We need the last length of pipe that brings trimethylaluminium vapour into a coating chamber. The vapour ignites in air, and the first 1.57 m of the pipe lies in vacuum. Each of the four tubes has one: 240 a year.

Depths are from the tube's mouth, heights from its axis. The pipe enters 280 mm to the rear of the axis and 220 mm above it.

- **Hot mouth flange:** a 12.8 mm socket, 60 to 66 mm deep, which widens behind to a 25 mm funnel at 72 mm. The flange is slipped over the pipe's end and drawn off for service. Heat shifts it sideways by up to 3.3 mm. A plate closes on its front face.
- **Rest:** a 22 mm hole, 72 to 87 mm deep, keeps the loose end from sagging.
- **Tail plate:** a 12.7 mm hole, 1,630 to 1,650 mm deep. The joint must be vacuum-tight.
- **Supply pipe:** 12.7 mm outside, its end facing up, 1,750 mm deep and 480 mm below the axis, in line under the entry.

I make the line from one piece of 316L tube, 12.7 × 1.2 mm, so that no joint lies inside the vacuum. It matches the supply pipe and is welded to it and into the tail plate.

It runs straight for 1,649 mm, turns once and drops 700 mm to the supply. The bend has a radius of 38 mm, three times the diameter, and starts 62 mm behind the tail plate. The cut length is about 2.37 m.

The front end is plain and only slips into the flange's socket, so the hot chamber can be drawn off without undoing a pipe joint. It stops 3 mm short of the flange's face, where the closing plate can't strike it, and sits 3 mm deep in the narrow part of the socket. On the way back the funnel catches the end, which can drop (22 − 12.7) / 2 = 4.7 mm in its rest.

When the flange shifts by 3.3 mm, the long straight part simply bends: 3 × 193,000 MPa × 3.3 × 6.35 / 1,560² = 5 MPa. No bellows is needed.

CAD program (CadQuery, mm):

```python
"""Precursor line. The origin is the middle of its front end: 63 deep, 280 to the rear of the tube's axis and 220 above it. z runs inward, y up."""

import cadquery as cq

TUBE_Z = 2040
SHELL_LENGTH = 1600
MOUTH_THICK = 30
TAIL_THICK = 20
TAIL_Z = MOUTH_THICK + SHELL_LENGTH
INNER_Z = 60
GAS_TUBE, GAS_WALL, GAS_BEND = 12.7, 1.2, 38  # weld end 12.7
GAS_INLETS = [(280, 220), (-280, -220)]
GAS_SETBACK = 3
GAS_END_Z = 1560
GAS_TAILS = (100, 180)


def inlet_route():
    """From the inner mouth flange, through the tail plate, down to a weld end 12.7 on the rear side of the tube."""
    y = GAS_INLETS[0][1]
    length = TAIL_Z + TAIL_THICK + GAS_TAILS[0] - INNER_Z - GAS_SETBACK
    return (
        cq.Workplane("YZ")
        .lineTo(0, length - GAS_BEND)
        .tangentArcPoint((-GAS_BEND, length), relative=False)
        .lineTo(GAS_END_Z - TUBE_Z - y, length)
    )


def make_precursor_line():
    return (
        cq.Workplane("XY")
        .circle(GAS_TUBE / 2)
        .circle(GAS_TUBE / 2 - GAS_WALL)
        .sweep(inlet_route())
    )


result = make_precursor_line()
```
